A robot hand has to come off its forearm quickly for repair. Design the plug on the back of the hand. It enters a socket 48.6 mm wide and 14.5 mm deep, whose roof is 14 mm above the hand's centre line and whose floor is 14.6 mm below, with 7 mm bevelled corners. Two M4 screws come down through the roof, 13 mm to each side of the middle and 7 mm in from the mouth. The hand offers four M3 threads that start 3 mm ahead of the mouth: two level with the centre, 18 mm to each side, and two 8 mm straight above and below it. Hand and full load bend the joint with about 0.5 N m. It is used indoors, and two are needed a year.

With screws from one side only, the plug needs a firm face to be pulled against. It is 48 × 28 mm with 7 mm bevelled corners. The M4 screws draw its top face onto the socket's roof, so the side play does not turn into wobble. The bevels and the oblong shape take any twist.

It is 14 mm long, which leaves 0.5 mm at the socket's bottom, so the hand seats on the mouth. If the plug levers about its inner end, 7 mm from the screws, 0.5/0.007 = 71 N falls on two M4 screws. Brass inserts in 7.5 mm deep holes carry that and survive repeated removal.

Four M3 screws hold it to the hand. Their heads are sunk 6 mm from the inner end, which leaves 8 mm of plastic under each head and a flush back.

I print it in ABS: a block with holes from two directions costs little that way. A 0.5 mm bevel at the inner end helps it find the socket.

The part in FreeCAD (millimetres):

```python
"""Wrist spigot. z = 0 is the end inside the socket, z = 14 lies at the mouth; y points up from the hand's centre line."""

import FreeCAD as App
import Part
from FreeCAD import Vector

LEAD_IN = 0.5
CLEAR = {2: 2.2, 2.5: 2.8, 3: 3.4, 4: 4.5, 5: 5.5}  # clearance holes
HEAD_BORE = {2.5: 6.8, 3: 6.4, 4: 8.4}  # counterbores
INSERT_HOLE = {3: 4, 4: 5}  # brass heat-set inserts
SPIGOT_HOLE_DEEP = 7.5
SPIGOT_W, SPIGOT_T, SPIGOT_L, SPIGOT_CORNER = 48, 28, 14, 7
WRIST_SCREW_Y = 13
SPIGOT_SCREWS, SPIGOT_SCREW_SEAT = [(-18, 0), (18, 0), (0, -8), (0, 8)], 8
SIDES = (-1, 1)  # left and right of the middle


def spigot_outline(grow):
    x, y, c = SPIGOT_W / 2 + grow, SPIGOT_T / 2 + grow, SPIGOT_CORNER
    points = [(x, y - c), (x - c, y), (c - x, y), (-x, y - c), (-x, c - y), (c - x, -y), (x - c, -y), (x, c - y)]
    return Part.Face(Part.makePolygon([Vector(px, py, 0) for px, py in points + points[:1]]))


spigot = spigot_outline(0).extrude(Vector(0, 0, SPIGOT_L))
spigot = spigot.makeChamfer(LEAD_IN, [e for e in spigot.Edges if e.CenterOfMass.z < 0.01])

holes = []
for x, y in SPIGOT_SCREWS:
    holes.append(Part.makeCylinder(CLEAR[3] / 2, SPIGOT_L, Vector(x, y, 0)))
    holes.append(Part.makeCylinder(HEAD_BORE[3] / 2, SPIGOT_L - SPIGOT_SCREW_SEAT, Vector(x, y, 0)))
for side in SIDES:
    mouth = Vector(side * WRIST_SCREW_Y, SPIGOT_T / 2, SPIGOT_L / 2)
    holes.append(Part.makeCylinder(INSERT_HOLE[4] / 2, SPIGOT_HOLE_DEEP, mouth, Vector(0, -1, 0)))
for hole in holes:
    spigot = spigot.cut(hole)

result = spigot.removeSplitter()
Part.show(result)
```
